Inside a robot joint, 2 mm above its drive board, one piece must draw heat from a row of power transistors (under an 8 × 39 mm pad, centred 24 mm from the axis at 24°), steady a turning cable tube and carry an encoder's read head. Its neighbours, measured from the joint's axis, are four M3 studs at a radius of 46.5 mm, at 45°, 135°, 225° and 315°; the tube's flanged ball bearing, 21 mm outside and 4 mm wide with a 0.8 mm flange; and the read head at 270°, 23 mm wide and from 27 to 38 mm out, with two M2.5 screws at 33.5 mm out and 8.5 mm to either side, which reach 2.5 mm below it. Plugs rise from the board beyond a radius of 38.3 mm at 270° and 40.2 mm elsewhere, none of them within 5.4 mm of a line from the axis to a stud, and 9,000 pieces a year are needed.

All three jobs can share one flat plate, so I stamp it from 3 mm 5052-H32 sheet. The thickness takes the full 2.5 mm of the read head's screws and nearly the whole width of the bearing under its flange.

The disc has a radius of 38 mm, which stops just short of the encoder's plug. Four ears, 8 mm wide, reach out between the other plugs to the studs and lead heat into them. At 270° a 16 × 25 mm pad squares off the edge under the read head.

The bearing's hole is reamed to 21.02 mm after stamping, a close slide for gluing; a punched hole widens through the sheet by more than this 0.02 mm of play. The stud holes are 3.2 mm, so the plate can float by 0.1 mm: the cable tube centres it first, and then the posts clamp it. Otherwise the studs' position errors would load the small bearing sideways. The underside stays flat for the thermal pad.

The model, in CadQuery:

```python
"""Large heat sink."""

import math
import cadquery as cq

BEARING_SLIP = 0.01
SINK = 3
POST_HOLE = 3.2
HEAD_WIDTH = 23
HEAD_REACH = 8
HEAD_SCREWS = [(3.5, 8.5), (3.5, -8.5)]
HEAD_THREAD = 2.5

steady = (6702, 15, 21, 4)
disc_r = 30
plate_r = 38
post_r = 46.5

# A disc with a round ear at each post
ears = (
    cq.Workplane("XY")
    .polarArray(post_r - 8, 45, 360, 4)
    .slot2D(16 + 8, 8)
    .extrude(SINK)
)
eared = (
    cq.Workplane("XY")
    .circle(plate_r)
    .extrude(SINK)
    .union(ears)
    .edges("|Z")
    .filter(lambda e: abs(math.hypot(e.Center().x, e.Center().y) - plate_r) < 0.01 and abs(e.Center().y) > 0.01)
    .fillet(2)
)

# The encoder head sits at -90 degrees
head = (
    cq.Workplane("XY", origin=(0, -disc_r, 0))
    .rect(HEAD_WIDTH + 2, 2 * HEAD_REACH)
    .extrude(SINK)
    .edges("|Z")
    .fillet(3)
)

result = (
    eared.union(head)
    .faces(">Z")
    .workplane(origin=(0, 0, SINK))
    .hole(steady[2] + 2 * BEARING_SLIP)
    .polarArray(post_r, 45, 360, 4)
    .hole(POST_HOLE)
    .pushPoints([(y, -disc_r - x) for x, y in HEAD_SCREWS])
    .hole(HEAD_THREAD)
)
```
